- Job: protect a flat cable where it leaves a hollow aluminium hinge frame through a hole in its wall. The cable bends there to lie round the frame.
- Frame: inside diameter 56.4 mm, outside 59.8 mm, hard anodised; radial hole of 6.0 mm.
- Cable: 0.3 mm thick; it needs a clear way at least 4.5 mm across.
- Outside the frame the cable wraps closely round the journal and a drum is slid over it, so nothing may stand out beyond the 59.8 mm.
- It is fitted from inside and must not work outward.
- Dry indoor use, 50 pieces a year.

A hard anodised edge could cut into the cable, so I line the hole with acetal. At 50 a year a small turned bush is the quick way.

The spigot is 6.08 mm across and presses into the 6.0 mm hole with no glue. A 4.8 mm bore passes the cable and leaves a wall of 0.64 mm. A flange of 7.5 mm, 0.8 mm thick, stops the bush from moving outward.

The flange is flat and the frame's bore is round, so it touches at its sides, 27.95 mm from the hinge axis. The spigot is 1.7 mm long and therefore ends at 29.65 mm, inside the journal's 29.9 mm. A 0.2 mm chamfer starts it in the hole.

The cable bends over the bore's outer mouth, where a sharp corner would crease it, so the mouth has a 0.3 mm radius. Beside the chamfer that leaves 0.14 mm of flat on the spigot's end.

The bush alone doesn't protect the cable at the outer end. The rim of the frame's hole lies 29.75 to 29.9 mm from the hinge axis, 0.1 to 0.25 mm above the bush's end, so the cable bends over that hard edge too. I therefore ask the frame's designer for a 0.3 mm radius on the outer edge of the hole, before anodising. The rounding then starts at most 29.6 mm from the axis, below the bush's end, and the cable meets no sharp edge.

CAD program (CadQuery, mm):

```python
"""Cable bush. Lines the frame's hole for the flat cable.

z = 0 is the flange's seat, 27.95 from the hinge axis; +z points outward.
"""

import cadquery as cq

FLEX_BUSH, FLEX_BUSH_BORE, FLEX_BUSH_L, FLEX_FLANGE, FLEX_FLANGE_T = 6, 4.8, 1.7, 7.5, 0.8
BEARING_RING_TIGHT = 0.08

flange = cq.Workplane("XY").circle(FLEX_FLANGE / 2).extrude(-FLEX_FLANGE_T)

bush = (
    cq.Workplane("XY")
    .circle((FLEX_BUSH + BEARING_RING_TIGHT) / 2)
    .extrude(FLEX_BUSH_L)
    .faces(">Z")
    .edges()
    .chamfer(0.2)
    .union(flange)
    .faces(">Z")
    .workplane()
    .hole(FLEX_BUSH_BORE)
)

# The cable bends over the bore's outer mouth; the outer edge of the frame's hole needs the same radius
bush = bush.faces(">Z").edges(cq.selectors.RadiusNthSelector(0)).fillet(0.3)

result = bush
```
